- Carries a three-pole 690 V fuse switch on a steel plate and insulates its live parts.
- Datum: the plate's face, behind the middle of the middle fuse; X across, Y up, Z out (mm).
- Four M6 screws, driven from the front, at X ±67, Y −12.5 and X ±97, Y 12.5.
- Poles at X 0 and ±82. Fuse bodies are 75 wide and reach down to Z 33.5.
- Six contact straps, 58 wide, undersides at Z 30.5. Per strap: two 4.2 × 16 tapping screws through 3 mm copper, 11.5 each side of the pole, at Y 85 or −79; one M10 bolt head, 16 across flats and 6.4 high, at Y 108 or −102, tightened to 32 N m.
- Cover hooks at X ±116 to 121.8 turn about Y −119, Z 73. They lift off at 50° and rest at 70°. The shut cover sits at Z 90 and takes 400 N at Y 138.5.
- Guard barbs snap under the floor at X ±118.6, Y 75 and X ±114.6, Y −61. The upper guard's deck lies on the phase walls at Z 82, the lower one's at Z 88.
- The top terminal cover's 4.6 mm pegs snap into the side walls at Y 117, Z 73. The bottom one's tongues hook behind beads on the phase walls at Y −116, Z 54.
- 194 W of heat; a 2.5 mm probe stays out.
- 20,000 a year.

Insulation, bearings and snaps in one piece call for injection moulding, in flame-rated PA6-GF30.

The floor is 2.5 mm thick with its face at Z 30.5. Below it, blind bosses close over the strap screws and end 14 mm off the plate. Hexagon pockets, 16.4 mm across flats, stop the bolts from turning, and webs 0.2 mm beside each strap take the spanner's torque.

Phase walls 3 mm thick leave 79 mm bays for the 75 mm bodies. Hollow feet with 3 mm soles bring the M6 heads down near the plate.

Each pivot is a 7 mm pin bridged between side wall and cheek, so it is held at both ends. A flat reduces it to 5 mm, which lets an open hook pass at one angle only. A bar above it stops the cover at 70°.

The outer poles' heat leaves through side slots 2.3 mm wide, too narrow for the probe. Two side slides form them. The phase walls cut the middle pole off from these slots, so its third of the heat, 65 W, must rise between the walls and leave by the cable entry above.

The model, in build123d:

```python
"""Base."""

from math import copysign, radians, tan
from build123d import *

HALF, PITCH, MIDDLE = 125, 82, 132
POLES, BETWEEN, SIDES = (-PITCH, 0, PITCH), (-PITCH / 2, PITCH / 2), (-1, 1)
WALL, THIN, PLAY, DRAFT = 2.5, 2, 0.2, 0.5  # inside corners of the mouldings are sharp
LEAN = tan(radians(DRAFT))
CUT = Mode.SUBTRACT
BASE_Y, SIDE_BACK, RIM, RIM_END, STEP_Z = (-127, 126), 18, 90, 123, 66
FLOOR, INSIDE = (28, 30.5), 122
BAY_Y, BAY_TOP, PHASE_T = 50, 112, 3  # phase walls
FIN_Y, NOTCH_Y, NOTCH_W, DENT = 33.5, 54, 6, 1.5
VENT_W, VENT_L, VENT_ROWS, FLUTE_DEEP = 2.3, 12, (8, 26, 41.5), 0.5  # the vents keep out a 2.5 mm probe
VENT_Z = [37.5 + 5.6 * k for k in range(8)]
CATCH_Y, CATCH_L, CATCH_Z, FRONT_CATCH_Z = 75, 6.5, VENT_Z[3], 85
PIVOT_Y, PIVOT_Z, PEG_Y, PEG_HOLE = -119, 73, 117, 5
PIVOT_D, PIVOT_FLAT, STOP_Y, STOP_Z, CHEEK_X, CHEEK_END = 7, 1.5, (-107, -84), 83.5, (111.5, 115.3), -68
FIXINGS = [(s * (PITCH + k * 15), k * 12.5) for s in SIDES for k in SIDES]  # the NH base's 30 x 25, under the outer poles only
FEET, FOOT_D, SOLE, FIXING_D = [(0, 0), *FIXINGS], 21, 3, 6.6  # for M6
REST_X, REST_Y, TIES = 118.6, (100, 103), (-65.5, 92)  # ribs under the shut cover, and ribs behind the floor
END_FINS = [(CHEEK_X[0] + 1, -118), (HALF, BASE_Y[1] - 1)]  # they keep a finger behind the base from the cable lugs
CLIP_Y = -116
CLIP_Z = 54
BEAD_T = 5
CONTACT_Y = 3
CLIPS_APART = 95
TERMINALS_APART = 210
COPPER = 3
COPPER_R = 3
STRAP_W = 46
STUD_Y = (TERMINALS_APART - CLIPS_APART) / 2
STRAP_SCREWS = [(s * 11.5, 34.5) for s in SIDES]
STRAP_PILOT = 3.5
STRAP_BOSS = 9
BOSS_DEEP, KEY_Y, KEY_HIGH = 14, (4, 7), 12
M10_AF = 16
M10_HEAD = 6.4
CONTACTS = [Pos(x, CONTACT_Y) * Rot(Z=turn) * Pos(0, CLIPS_APART / 2) for turn in (0, 180) for x in POLES]
UPPER_X = 118
LOWER_X = 114
UPPER_TOP = 84
LEG_LEAN = 0.6
LEG_BARB = 1.2
LOWER_LEG = 61


def about(middle, size):
    return middle - size / 2, middle + size / 2


def both(half):
    """A whole outline from its right half."""
    return half + [(-x, y) for x, y in reversed(half)]


def outline(points):
    with BuildSketch() as sketch:
        Polygon(*points, align=None)
    return sketch.sketch


def oblong(us, vs):
    with BuildSketch() as sketch:
        with Locations((sum(us) / 2, sum(vs) / 2)):
            Rectangle(abs(us[1] - us[0]), abs(vs[1] - vs[0]))
    return sketch.sketch


def disc(d, at=(0, 0)):
    with BuildSketch() as sketch:
        with Locations(at):
            Circle(d / 2)
    return sketch.sketch


def hexagon(flats, at=(0, 0)):
    with BuildSketch() as sketch:
        with Locations(at):
            RegularPolygon(flats / 2, 6, major_radius=False)
    return sketch.sketch


def prism(sketch, span, axis="Z"):
    """A sketch extruded along an axis; it is drawn in the other two, in the order X, Y, Z."""
    plane = {"X": Plane.YZ.offset(span[0]), "Y": Plane.XZ.offset(-span[0]), "Z": Plane.XY.offset(span[0])}[axis]
    with BuildPart() as part:
        extrude(plane * sketch, span[1] - span[0], dir=getattr(Axis, axis).direction)
    return part.part


def drafted(sketch, span, axis="Z", angle=DRAFT):
    """The same, narrowing toward the end of the span."""
    way = getattr(Axis, axis)
    with BuildPart() as part:
        add(prism(sketch, span, axis))
        draft(faces().filter_by(way, reverse=True), Plane(way.direction * span[0], z_dir=way.direction * (span[1] - span[0])), angle)
    return part.part


def box(xs, ys, zs):
    return prism(oblong(xs, ys), zs)


def block(xs, ys, zs):
    return drafted(oblong(xs, ys), zs)


def pair(shape):
    """A feature and its twin on the left."""
    return [shape, shape.mirror(Plane.YZ)]


def side_wall(ys):
    inner = [(INSIDE + (RIM - FLOOR[1]) * LEAN, RIM), (INSIDE, FLOOR[1]), (INSIDE, FLOOR[0]), (INSIDE + PLAY, SIDE_BACK)]
    return prism(outline([(HALF, SIDE_BACK), (HALF, RIM), *inner]), ys, "Y")


def pivot_window():
    """The opening in the floor behind a pivot and its stop"""
    xs, back = (CHEEK_X[1] - 1.2, INSIDE + 1.2), SIDE_BACK - 1
    return block(xs, (BASE_Y[0] + THIN, STOP_Y[0]), (back, PIVOT_Z)) + block(xs, (STOP_Y[0] - 2, STOP_Y[1] + 1), (back, STOP_Z))


through = (INSIDE - 1, HALF)
with BuildPart() as side:
    add(side_wall(BASE_Y))
    add(box(through, (RIM_END, BASE_Y[1]), (STEP_Z, RIM)), mode=CUT)
    add([box((HALF - FLUTE_DEEP, HALF), BASE_Y, about(z, VENT_W)) for z in VENT_Z[:-1]], mode=CUT)
    add([box(through, about(s * y, VENT_L), about(z, VENT_W)) for z in VENT_Z for y in VENT_ROWS for s in SIDES], mode=CUT)
    add([box(through, about(s * CATCH_Y, CATCH_L), about(z, VENT_W)) for z in (CATCH_Z, VENT_Z[5], FRONT_CATCH_Z) for s in SIDES], mode=CUT)
    add([box((HALF - DENT, HALF), about(s * CATCH_Y, CATCH_L), about(FLOOR[0], VENT_W)) for s in SIDES], mode=CUT)
    add([box(through, about(s * NOTCH_Y, NOTCH_W), (SIDE_BACK, FLOOR[0])) for s in SIDES], mode=CUT)
    add(prism(disc(PEG_HOLE, (PEG_Y, PIVOT_Z)), through, "X"), mode=CUT)
    add(prism(disc(PEG_HOLE, (PIVOT_Y, PIVOT_Z)), (HALF - DENT, HALF), "X"), mode=CUT)
with BuildPart() as seat:  # webs against the spanner's torque, blind screw bosses and the bolt's pocket
    add(pair(block((STRAP_W / 2 + COPPER_R + COPPER + PLAY, PITCH / 2), KEY_Y, (FLOOR[1], FLOOR[1] + KEY_HIGH))))
    add([drafted(disc(STRAP_BOSS, at), (FLOOR[0], FLOOR[0] - BOSS_DEEP)) for at in STRAP_SCREWS])
    add(drafted(hexagon(M10_AF + 2 * WALL, (0, STUD_Y)), (FLOOR[0], FLOOR[0] - M10_HEAD - PLAY)))
with BuildPart() as base:
    add(box((-INSIDE, INSIDE), BASE_Y, FLOOR))
    add(pair(side.part))
    # a flatted pivot and the open cover's stop bridge from each side wall to a cheek
    for xs, y, z in ((CHEEK_X, CHEEK_END, RIM - THIN), ((CHEEK_X[0], INSIDE + THIN), BASE_Y[0] + 4, CLIP_Z)):
        add(pair(block(xs, (BASE_Y[0], y), (FLOOR[1], z))))
    add(pair(pivot_window() + box((CHEEK_X[1], INSIDE), (STOP_Y[0], CHEEK_END - THIN), FLOOR)), mode=CUT)  # the arms' heels swing through the floor
    bridge = (CHEEK_X[0] + THIN, INSIDE + 1)
    add(pair(prism(disc(PIVOT_D, (PIVOT_Y, PIVOT_Z)) & oblong(BASE_Y, (PIVOT_Z - PIVOT_FLAT, RIM)), bridge, "X")))
    add(pair(box(bridge, STOP_Y, (STOP_Z, RIM - THIN))))
    add(pair(block((REST_X, INSIDE + 1.5), REST_Y, (FLOOR[1], RIM))))
    # phase walls, stepped to carry the guards
    with BuildPart(mode=Mode.PRIVATE) as phase:
        add(block(about(0, PHASE_T), BASE_Y, (FLOOR[1], BAY_TOP)))
        add(block(about(0, BEAD_T), (BASE_Y[0], CLIP_Y - 0.1), (FLOOR[1], BAY_TOP)))
        add(block(about(0, 10), (-MIDDLE, -BAY_Y), (BAY_TOP, RIM - THIN)), mode=CUT)
        add(block(about(0, 10), (BAY_Y, MIDDLE), (BAY_TOP, UPPER_TOP - THIN)), mode=CUT)
    with Locations([(x, 0) for x in BETWEEN]):
        add(phase.part)
        add(block(about(0, THIN), [y for half, y in END_FINS], (FLOOR[0], 0)))
    for half, y in [(HALF, -FIN_Y), (HALF, FIN_Y), *END_FINS]:
        add(prism(outline([(y - 1, FLOOR[0]), (y - 0.7, 0), (y + 0.7, 0), (y + 1, FLOOR[0])]), (-half, half), "X"))
    # ribs tie the side walls and the feet to the phase walls
    tie = prism(outline(both([(PITCH, 0), (INSIDE + 1, SIDE_BACK + 1), (INSIDE + 1, FLOOR[0])])), BASE_Y, "Y")
    add([tie & block((-HALF, HALF), about(y, THIN), (FLOOR[0], 0)) for y in TIES])
    add([block((x, copysign(PITCH / 2, x)), about(y, THIN), (FLOOR[0], 0)) for x, y in FIXINGS])
    with Locations(FEET):  # sunk feet
        add(drafted(disc(FOOT_D), (FLOOR[0], 0)))
        add(drafted(disc(FOOT_D - 2 * WALL), (FLOOR[1], SOLE)), mode=CUT)
    add([prism(disc(FIXING_D, at), (0, SOLE)) for at in FIXINGS], mode=CUT)
    with Locations(CONTACTS):
        add(seat.part)
        add([drafted(disc(STRAP_PILOT, at), (FLOOR[1], FLOOR[1] - BOSS_DEEP)) for at in STRAP_SCREWS], mode=CUT)
        add(drafted(hexagon(M10_AF + 2 * PLAY, (0, STUD_Y)), (FLOOR[1], FLOOR[1] - M10_HEAD - PLAY)), mode=CUT)
    for x, y in ((UPPER_X + LEG_LEAN, CATCH_Y), (LOWER_X + LEG_LEAN, -LOWER_LEG)):  # slots for the guards' barbs, with collars for creepage
        inner = x - THIN - LEG_BARB - PLAY
        add(pair(block((inner - THIN, INSIDE + 1), about(y, CATCH_L + 2 * THIN), (FLOOR[0], SIDE_BACK))))
        add(pair(block((inner - PLAY, INSIDE - 0.5), about(y, CATCH_L + 2 * PLAY), (SIDE_BACK, FLOOR[0])) + box((inner, x + PLAY), about(y, CATCH_L), FLOOR)), mode=CUT)

result = base.part
```
